400,000 a year: the piece that holds one motor and one rotor shaft of a toy quadcopter in mesh. Datum is the rotor axis, at the plane where the body's shells meet; x points outboard.

The motor, 8.5 × 20 mm, stands shaft down at x = −9.45, front face at −9.7 mm. Its pinion drives a 16 mm wheel whose teeth come up to −11.3 mm. The wheel's hub ends at −7.2 mm, and the propeller's adapter begins at 6.8 mm. Between them the shaft runs in two bought bushes, 1.5 × 4 × 2 mm. The lower shell supports the piece at −1.2 mm and the upper shell clamps it at 0, with two 1.7 mm screws at x = −16.9, y = ±4.2 and a 1.4 mm dowel midway. A ledge supports it outboard, from x = 9. A cap sits over the motor from 2.7 mm up; its slots at ±60°, 1.3 mm wide at the mouth, must locate it. The motor's two 0.8 mm leads come down inside the cap, inboard of the can, and leave inboard at 0.9 mm. Round the rotor axis the upper shell's roof has a 6 mm hole, from 3.8 to 5 mm up, and the propeller guard's root slides in from outboard between 0 and 2 mm, with a 6 mm cradle.

Blocked, the rotor sees 13.8 mN m, or 1.8 N at the teeth. Air is 0 to 40 °C and may be damp.

The gear mesh depends on 9.45 mm staying 9.45 mm beside a warm motor and in damp air. Glass-filled nylon, PA6-GF30, holds size and press fits better there than unfilled nylon, and one moulding holds both axes.

A 1.2 mm deck fills the gap between the shells. A 5.6 mm tube reaches 6.8 mm above and below datum and puts the bushes at its ends, 11.6 mm apart between centres, as far as wheel and adapter allow. Six small crush ribs grip each bush.

The motor sits in a sleeve with four crush ribs, 8.4 mm between them for the 8.5 mm can, and lands on a stop at −9.7 mm. Below −3 mm the sleeve continues as a saddle on the rotor's side only. Two lugs on the sleeve's top enter the cap's slots.

Ears take screws and dowel, and a tongue rests on the outboard ledge. The tool parts in the deck; pins from both sides meet there to form the bush seats.

The part in CadQuery (millimetres):

```python
"""Drive carrier. Holds motor and rotor shaft at their centre distance."""

import math
import cadquery as cq

RIB = 1.1
DRAFT, FINE_DRAFT = 1.0, 0.6  # on ribs, bosses and hidden walls; in holes and on slender posts
LEAD_IN = 0.4  # on the shaft tube's upper end
CLEAR_D = 1.9
MODULE = 0.3
PINION_TEETH = 11
GEAR_TEETH = 52
CENTRES = MODULE * (PINION_TEETH + GEAR_TEETH) / 2
MOTOR_D = 8.5
MOTOR_Z = -9.7
BUSH_L = 2
BUSH_SEAT_D, BUSH_GRIP_D = 4.05, 3.96  # its seat, and between the seat's crush ribs
TUBE_D, TUBE_BORE, TUBE_END = 5.6, 2.4, 6.8  # the shaft tube reaches as far above the seam as below
DECK_R, DECK_T, DECK_HOLE_D, DECK_HOLE_V = 8.7, 1.2, 3.2, 5.7
SLEEVE_R, SLEEVE_BORE, SLEEVE_TOP, SLEEVE_FOOT, MOTOR_STOP_T, MOTOR_STOP_HOLE = 5.4, 8.4, 2.7, -3.0, 0.8, 5.4
EAR_U, EAR_V, EAR_R = -16.9, 4.2, 1.75  # the carrier's ears, along the drive
DOWEL_D, DOWEL_PLAY, TONGUE_L, TONGUE_W = 1.4, 0.05, 4.4, 2.4  # the dowel stands between the ears; the tongue lies on the outboard ledge
LUG_ANGLE, LUG_W, LUG_H = 60, 0.95, 0.9  # two lugs on the sleeve clock the cap by its slots


def tan(degrees):
    return math.tan(math.radians(degrees))


def polar(r, degrees):
    return r * math.cos(math.radians(degrees)), r * math.sin(math.radians(degrees))


def drafted(x0, x1, y0, y1, root, end, draft=DRAFT):
    """A rib or pocket that has the outline at its end, and grows toward its root."""
    growth = 2 * abs(end - root) * tan(draft)
    return (
        cq.Workplane("XY", origin=((x0 + x1) / 2, (y0 + y1) / 2, root))
        .rect(x1 - x0 + growth, y1 - y0 + growth)
        .workplane(offset=end - root)
        .rect(x1 - x0, y1 - y0)
        .loft(ruled=True)
    )


def pin(at, d, root, end, draft=DRAFT):
    """A boss or cored hole that is d across at its end, and grows toward its root."""
    height = abs(end - root)
    base, direction = cq.Vector(*at, root), cq.Vector(0, 0, end - root)
    if draft:
        solid = cq.Solid.makeCone(d / 2 + height * tan(draft), d / 2, height, base, direction)
    else:
        solid = cq.Solid.makeCylinder(d / 2, height, base, direction)
    return cq.Workplane(obj=solid)


def pear(r, end_r, z):
    """The outline round a circle on the rotor axis and a smaller one on the motor axis."""
    touch = math.degrees(math.acos((end_r - r) / CENTRES))
    x, y = polar(end_r, touch)
    return (
        cq.Workplane("XY", origin=(0, 0, z))
        .moveTo(*polar(r, -touch))
        .threePointArc((r, 0), polar(r, touch))
        .lineTo(x - CENTRES, y)
        .threePointArc((-CENTRES - end_r, 0), (x - CENTRES, -y))
        .close()
    )


def turned(shape, angle, at=(0, 0)):
    """The shape turned about the origin, then moved to its axis."""
    return shape.rotate((0, 0, 0), (0, 0, 1), angle).translate((*at, 0))


EARS = [(EAR_U, -EAR_V), (EAR_U, EAR_V)]
motor, stop_z = (-CENTRES, 0), MOTOR_Z - MOTOR_STOP_T


def motor_bore():
    """Drafted, with four straight crush ribs that grip the can."""
    bore = pin(motor, MOTOR_D + 0.1, SLEEVE_TOP + 1, MOTOR_Z, FINE_DRAFT)
    rib = drafted(SLEEVE_BORE / 2, SLEEVE_R, -0.4, 0.4, MOTOR_Z - 1, SLEEVE_TOP - 0.6, 0)
    for a in range(45, 360, 90):
        bore = bore.cut(turned(rib, a, motor))
    return bore


carrier = (
    pear(DECK_R, SLEEVE_R + 0.1, -DECK_T)
    .extrude(DECK_T)
    .moveTo(EAR_U, 0)
    .slot2D(2 * EAR_V + 2 * EAR_R, 2 * EAR_R, 90)
    .extrude(DECK_T)
    .moveTo((EAR_U - CENTRES) / 2, 0)
    .rect(-EAR_U - CENTRES, 2 * EAR_V)
    .extrude(DECK_T)
    .moveTo(DECK_R, 0)
    .slot2D(TONGUE_L, TONGUE_W)
    .extrude(DECK_T)
    .pushPoints([(-1, -DECK_HOLE_V), (-1, DECK_HOLE_V)])
    .circle(DECK_HOLE_D / 2)
    .cutThruAll()
)
carrier = (
    carrier.union(pin((0, 0), TUBE_D, 0, TUBE_END, FINE_DRAFT))
    .union(pin((0, 0), TUBE_D, -DECK_T, -TUBE_END, FINE_DRAFT))
    .faces(">Z")
    .edges()
    .chamfer(LEAD_IN)
)

# saddle with the motor's stop
saddle = pin(motor, 2 * SLEEVE_R - 0.3, -DECK_T, stop_z, FINE_DRAFT).intersect(
    drafted(1.6 - CENTRES, 0, -6, 6, 0, stop_z - 1)
)
carrier = (
    carrier.union(pin(motor, 2 * SLEEVE_R, 0, SLEEVE_TOP))
    .union(pin(motor, 2 * SLEEVE_R - 0.1, -DECK_T, SLEEVE_FOOT))
    .union(saddle)
    .union(drafted(-CENTRES + 4, 0, -RIB / 2, RIB / 2, -DECK_T, 0.6 - TUBE_END))
    .union(drafted(0, DECK_R - 1, -RIB / 2, RIB / 2, -DECK_T, SLEEVE_FOOT))
)
lug = drafted(SLEEVE_R - 0.85, SLEEVE_R - 0.03, -LUG_W / 2, LUG_W / 2, SLEEVE_TOP, SLEEVE_TOP + LUG_H, 0)
for a in (-LUG_ANGLE, LUG_ANGLE):
    carrier = carrier.union(turned(lug, a, motor))

lead_in = cq.Solid.makeCone(
    SLEEVE_BORE / 2 - 0.05, SLEEVE_BORE / 2 + 0.35, 1.4, cq.Vector(*motor, SLEEVE_TOP - 1.4)
)
carrier = (
    carrier.cut(motor_bore())
    .cut(cq.Workplane(obj=lead_in))
    .cut(pin(motor, MOTOR_STOP_HOLE, MOTOR_Z, stop_z, 0))
    .cut(drafted(-CENTRES - 6, -CENTRES - 3, -1.1, 1.1, SLEEVE_TOP + 1, 0))  # the leads' way out
)

seat, waist = TUBE_END - BUSH_L, -DECK_T / 2
half = [
    (TUBE_BORE / 2 + 0.1, seat),
    (BUSH_SEAT_D / 2, seat),
    (BUSH_SEAT_D / 2, TUBE_END - 0.3),
    (BUSH_SEAT_D / 2 + 0.15, TUBE_END),
    (0, TUBE_END),
]
bore = (
    cq.Workplane("XZ")
    .polyline([(r, -z) for r, z in half[::-1]] + [(TUBE_BORE / 2, waist)] + half)
    .close()
    .revolve(360, (0, 0, 0), (0, 1, 0))
)
carrier = carrier.cut(bore)
for s in (-1, 1):
    rib = drafted(BUSH_GRIP_D / 2, BUSH_SEAT_D / 2 + 0.2, -0.2, 0.2, s * seat, s * (TUBE_END - 0.4), 0)
    for a in range(30, 360, 60):
        carrier = carrier.union(turned(rib, a))

carrier = (
    carrier.copyWorkplane(cq.Workplane("XY"))
    .pushPoints(EARS)
    .hole(CLEAR_D, DECK_T)
    .copyWorkplane(cq.Workplane("XY"))
    .pushPoints([(EAR_U, 0)])
    .hole(DOWEL_D + 2 * DOWEL_PLAY, DECK_T)
)

result = carrier
```
